Four of these a year guide and hold the sliding blocks that tension the belts of a wheelchair's two climbing tracks, one on each side of each front axle. Measured forward and up from the track's rear pivot, the axle normally stands at 856.5 and -30 mm and moves from 13 behind to 6 ahead; its block is 25 mm high and 12 thick, reaches 12 behind and 28 ahead of the axle, and is drawn forward by an M6 screw on its centre line against 1,000 N. The part lies in a 12 mm gap between a box tube, which ends at 778, and a side plate, and both offer M4 screw positions at 767, at heights -41 and -61.

The screw's head needs something to pull against, and the block needs straight guides, so I make one closed frame, laser-cut from 12 mm 6061 plate that fills the gap. The screw hole is drilled afterwards.

- **Window:** 25.6 high for the 25 mm block, and from 796 to 894, so the block has room at both ends of its travel.
- **Bars:** 7.2 high above and below. They share 1,000 N: 500 / (7.2 x 12) = 6 N/mm².
- **End wall:** 10 thick, with a 6.6 hole for the M6. As a simple beam it sees 1,000 x 25.6 / 4 = 6,400 N mm on 5.4 x 10² / 6 = 90 mm³, or 71 N/mm², well below yield.
- **Foot:** it drops to -69 to reach both M4 positions. The pull is 21 mm above their middle, so the screws also take a couple: 500 + 1,000 x 21 / 20 = 1,550 N on the upper one, which a steel M4 bears.

CAD program (FreeCAD, mm):

```python
"""Take-up frame."""

from math import sin, tan
import FreeCAD as App
import Part
from FreeCAD import Vector

CLEAR = {3: 3.4, 4: 4.5, 5: 5.5, 6: 6.6, 8: 9, 10: 11}
NOSE = (856.5, -30)
FRONT_JOG = (728, 744, 12)
SIDE_ROWS = (-41, -61)
SIDE_FRONT_U = 767
TAKE_UP_T = FRONT_JOG[2]
TAKE_UP_END = 904
TAKE_UP_WINDOW = (796, 894)
TAKE_UP_H = 25
TAKE_UP_FRAME = [(758, -69, 3), (776, -69, 3), (796, -50, 8), (TAKE_UP_END, -50, 3), (TAKE_UP_END, -10, 3), (786, -10, 8), (758, -33, 3)]


def outline(points):
    """The face through (x, y, corner radius)."""
    corners = []
    for k, p in enumerate(points):
        here, before, after = (Vector(q[0], q[1], 0) for q in (p, points[k - 1], points[(k + 1) % len(points)]))
        a, b = (before - here).normalize(), (after - here).normalize()
        half = a.getAngle(b) / 2
        corners.append((here + a * (p[2] / tan(half)), here + (a + b).normalize() * (p[2] / sin(half) - p[2]), here + b * (p[2] / tan(half))))
    edges = []
    for corner, following in zip(corners, corners[1:] + corners[:1]):
        edges.append(Part.Arc(*corner).toShape())
        edges.append(Part.LineSegment(corner[-1], following[0]).toShape())
    return Part.Face(Part.Wire(edges))


def take_up_window():
    x0, x1 = TAKE_UP_WINDOW
    y0 = NOSE[1] - (TAKE_UP_H + 0.6) / 2
    y1 = NOSE[1] + (TAKE_UP_H + 0.6) / 2
    return outline([(x0, y0, 2), (x1, y0, 2), (x1, y1, 2), (x0, y1, 2)])


up = Vector(0, 0, TAKE_UP_T)
piece = outline(TAKE_UP_FRAME).extrude(up)
piece = piece.cut(take_up_window().extrude(up))
for v in SIDE_ROWS:
    piece = piece.cut(Part.makeCylinder(CLEAR[4] / 2, TAKE_UP_T, Vector(SIDE_FRONT_U, v, 0)))
piece = piece.cut(Part.makeCylinder(CLEAR[6] / 2, TAKE_UP_END - TAKE_UP_WINDOW[1], Vector(TAKE_UP_END, NOSE[1], TAKE_UP_T / 2), Vector(-1, 0, 0)))

result = piece
Part.show(result)
```
